This part holds the cutter motor of a robotic mower and slides up and down to set the cutting height over 30 mm. From the motor's lower face and axis: the motor is 57 mm across and 56 high, and stands on a metal plate with four M3 screws on a 66 mm circle, at 0, 90, 180 and 270 degrees. The fixed guide is a 74.4 mm bore with a keyway 15.4 mm wide at 55 degrees; at the highest setting the bore is free to 57.8 mm above the face, and the keyway to 42.6 mm. An M6 height screw hangs in the keyway, 49 mm from the axis. At 0 degrees a fixed 6 mm screw reaches in to a radius of 32 mm and must end the travel; its centre passes from 16.8 to 46.8 mm above the face. The motor runs hot, needs air from above and gives 0.8 N m at its peak. A hand on the height screw can force the stop with some 600 N. Ten a year.

Heat decides the material: ASA stays stiff at temperatures where PETG softens. The cup is printed upright, 74 mm across and 57 high, so that its sliding face is round.

A key 15 mm wide runs in the keyway. It takes the motor's torque, 0.8 / 0.049 = 16 N, and holds a lock nut for the height screw in a pocket open at the key's end. An M6 lock nut to ISO 7040 is up to 8 mm high, and wouldn't go into a pocket of 7.2 mm, so the pocket is 8.2 mm high. Its floor lies at 30 mm, which leaves 42 - 38.2 = 3.8 mm of roof over it.

The bore is 58 mm. Four flutes widen it to 67 mm for the cooling air, and lie between the plate's screws, where the full wall is kept for inserts.

The groove for the stop screw is 5.8 mm deep and 36 mm long, which gives 30 mm of travel and leaves 2.2 mm of wall behind it. At the lowest cut the stop bears on its upper end, under 7.2 mm of material. There 600 N on 6 x 5 mm is 20 N/mm².

The part in FreeCAD (millimetres):

```python
"""Motor cup. Stands on the motor plate and slides in the fixed guide. Its key takes the motor's torque and hangs on the height screw;
the ends of its groove set the lowest and the highest cut"""

import math
import FreeCAD as App
import Part
from FreeCAD import Vector

UP = Vector(0, 0, 1)
DOWN = Vector(0, 0, -1)
PLAY = 0.3
CLEAR = {2.2: 2.6, 2.9: 3.4, 3: 3.4, 4: 4.5, 4.2: 4.5, 5: 5.5, 6: 6.6, 8: 9}
INSERT_LENGTH = {3: 5.7, 4: 6, 5: 7, 6: 12.7}
PIN_Z = 116
PIN_D, PIN_L, PIN_BOSS, PIN_TIP_GAP = 6, 20, 15, 0.8  # the stop screw sits in a long insert, and takes the thrust of the height screw
HEIGHT_R = 49
HEIGHT_ANGLE = 55
KEY_W = 15
KEY_H = 42
KEY_NUT_Z = 30
HEIGHT_NUT = (5.2, 2.8)  # hexagon and collar of a lock nut to ISO 7040, which is up to 8 high
CUT_HEIGHT, CUT_LOW, CUT_HIGH = 55, 40, 70
BUSH_H = 1.2
DISC_Z = CUT_HEIGHT + BUSH_H
CUP_D, CUP_PLAY, CUP_BORE, CUP_H, CUP_Z, MOTOR_PLATE_T = 74, 0.4, 58, 57, DISC_Z + 24, 4
CUP_SCREW_CIRCLE, FLUTE_D, FLUTE_ANGLE = 66, 67, 56  # four flutes lead the cooling air past the motor


def polar(radius, angle):
    return radius * math.cos(math.radians(angle)), radius * math.sin(math.radians(angle))


HEIGHT_NUT_SEAT = App.Placement(Vector(*polar(HEIGHT_R, HEIGHT_ANGLE), KEY_NUT_Z), App.Rotation(UP, HEIGHT_ANGLE))
CUP_SEATS = [Vector(*polar(CUP_SCREW_CIRCLE / 2, 90 * k), 0) for k in range(4)]


def bore(shape, places, diameter, depth, way=DOWN):
    """Holes that start on the faces given."""
    for place in places:
        shape = shape.cut(Part.makeCylinder(diameter / 2, depth, place, way))
    return shape


def insert_holes(shape, places, screw, spare=2):
    return bore(shape, places, screw + 1, INSERT_LENGTH[screw] + spare, UP)


def slot(length, width):
    """A slot along x, with the centre of its first end at the origin"""
    r = width / 2
    return Part.Face(Part.Wire([
        Part.makeLine(Vector(0, -r, 0), Vector(length, -r, 0)),
        Part.Arc(Vector(length, -r, 0), Vector(length + r, 0, 0), Vector(length, r, 0)).toShape(),
        Part.makeLine(Vector(length, r, 0), Vector(0, r, 0)),
        Part.Arc(Vector(0, r, 0), Vector(-r, 0, 0), Vector(0, -r, 0)).toShape(),
    ]))


def keyway():
    """The outline of the cup's key, from the cutter's axis"""
    return slot(HEIGHT_R, KEY_W).rotated(Vector(0, 0, 0), UP, HEIGHT_ANGLE)


def flutes():
    """Four sectors round the motor, between the screws of its plate"""
    sector = Part.makeCylinder(FLUTE_D / 2, CUP_H, Vector(0, 0, 0), UP, FLUTE_ANGLE)
    return [sector.rotated(Vector(0, 0, 0), UP, 45 + 90 * k - FLUTE_ANGLE / 2) for k in range(4)]


pin = PIN_Z - CUP_Z - MOTOR_PLATE_T
cup = Part.makeCylinder(CUP_D / 2, CUP_H)
cup = cup.makeChamfer(0.8, [e for e in cup.Edges if e.CenterOfMass.z > CUP_H - 0.01])
cup = cup.fuse(keyway().extrude(UP * KEY_H)).removeSplitter()
cup = bore(cup, [Vector(0, 0, CUP_H)], CUP_BORE, CUP_H)
for flute in flutes():
    cup = cup.cut(flute)
cup = insert_holes(cup, CUP_SEATS, 3)
cup = bore(cup, [Vector(*polar(HEIGHT_R, HEIGHT_ANGLE), KEY_H)], CLEAR[6], KEY_H)

# the nut goes in from the key's end
flat = 5 + PLAY / 2
corner = flat / math.cos(math.radians(30))
nut = Part.Face(Part.makePolygon([
    Vector(-corner, 0, 0),
    Vector(-corner / 2, -flat, 0),
    Vector(5 + corner / 2, -flat, 0),
    Vector(5 + corner, 0, 0),
    Vector(5 + corner / 2, flat, 0),
    Vector(-corner / 2, flat, 0),
    Vector(-corner, 0, 0),
])).extrude(UP * (sum(HEIGHT_NUT) + 0.2))
cup = cup.cut(nut.transformed(HEIGHT_NUT_SEAT.toMatrix()))

# the groove, from its floor outwards
travel = CUT_HIGH - CUT_LOW - CUP_PLAY
groove_floor = CUP_D / 2 + PIN_BOSS - PIN_L - PIN_TIP_GAP
groove_z = pin + CUT_HEIGHT - (CUT_LOW + CUT_HIGH) / 2
groove_place = App.Placement(Vector(groove_floor, 0, groove_z - travel / 2), App.Rotation(Vector(0, 1, 0), -90))
groove = slot(travel, PIN_D + CUP_PLAY).transformed(groove_place.toMatrix())
cup = cup.cut(groove.extrude(Vector(PIN_D, 0, 0)))

result = cup.removeSplitter()
Part.show(result)
```
